Double windows in a warm, dry cabinet are held in grooves of the aluminium frame. Design the strip that carries and seals both panes along the 330 mm edges.

- Groove: 9.5 mm wide. A 10 mm deep fin bounds it on the room side and an 8 mm deep lip on the chamber side.
- Panes: glass towards the chamber and acrylic towards the room, each 3 mm thick, with still air between them. From the groove's floor the glass edge lies 2.5 mm away and the acrylic edge 2.7 mm.
- The acrylic needs 0.7 mm to grow into when warm.
- The strip meets its neighbours at right angles in the window's corners, without a gap.
- Room air must not leak past it into the chamber.
- The window, with its strips already on, is pushed into the groove by hand, strip first.
- Chamber air reaches 70 °C.
- Other edge lengths should need no further tool.
- Quantity: 3,600 a year, six to a cabinet.

The strip has to be loose enough to slide and still seal, so I split the two jobs. The body is 8.6 mm wide in the 9.5 mm groove and slides freely. Two thin lips on the chamber side bring the free width to 10 mm; the groove folds them by 0.5 mm, and they push the body against the fin. They lean towards the groove's mouth, so they trail as the window goes in.

Two 3 mm channels hold the panes, and the 1.4 mm wall between them sets the air gap. The outer legs are 0.6 mm. The back is 2 mm thick, which leaves the acrylic its 0.7 mm of growth. At 8 mm deep, the strip ends level with the groove's lip.

Silicone stays soft at 70 °C and can be bonded to the glass and at the corners. One extruded section, cut to length, serves every edge. Here it is 330 mm long at the back, with both ends mitred at 45° to close the corners.

The part in CadQuery (millimetres):

```python
"""Medium gasket."""

import cadquery as cq

DEPTH = 370
TUBE = 20
LIP = 8
CLEAR_D = DEPTH - 2 * TUBE
PANE, PANE_GAP, GASKET_LEG, GASKET_BACK = 3, 1.4, 0.6, 2
GASKET_W = 2 * (PANE + GASKET_LEG) + PANE_GAP  # 0.9 under the groove
GASKET_LIPS, GASKET_LIP_ROOT, GASKET_LIP_LEAN, GASKET_LIP_H = (0.5, 4), 1, 2, 1.4  # the groove folds them by 0.5


def mitred(section, length):
    """A strip along x whose ends are cut at 45 degrees; its full length lies at y = 0."""
    ends = (
        cq.Workplane("XY")
        .polyline([(-length / 2, 0), (length / 2, 0), (length / 2 - TUBE, TUBE), (TUBE - length / 2, TUBE)])
        .close()
        .extrude(TUBE, both=True)
    )
    return section.extrude(length / 2, both=True).intersect(ends)


def gasket_section():
    """The body slides in the groove; two thin lips, drawn free, seal on the chamber's side and push it against the fin."""
    points = [(0, 0), (LIP, 0)]
    for z in (GASKET_LEG, GASKET_LEG + PANE + PANE_GAP):
        points += [(LIP, z), (GASKET_BACK, z), (GASKET_BACK, z + PANE), (LIP, z + PANE)]
    points.append((LIP, GASKET_W))
    for y in reversed(GASKET_LIPS):
        points += [
            (y + GASKET_LIP_ROOT, GASKET_W),
            (y + GASKET_LIP_ROOT + GASKET_LIP_LEAN, GASKET_W + GASKET_LIP_H),
            (y + GASKET_LIP_LEAN, GASKET_W + GASKET_LIP_H),
            (y, GASKET_W),
        ]
    points.append((0, GASKET_W))
    return cq.Workplane("YZ").polyline(points).close()


def make_gasket(length):
    return mitred(gasket_section(), length)


result = make_gasket(CLEAR_D)
```
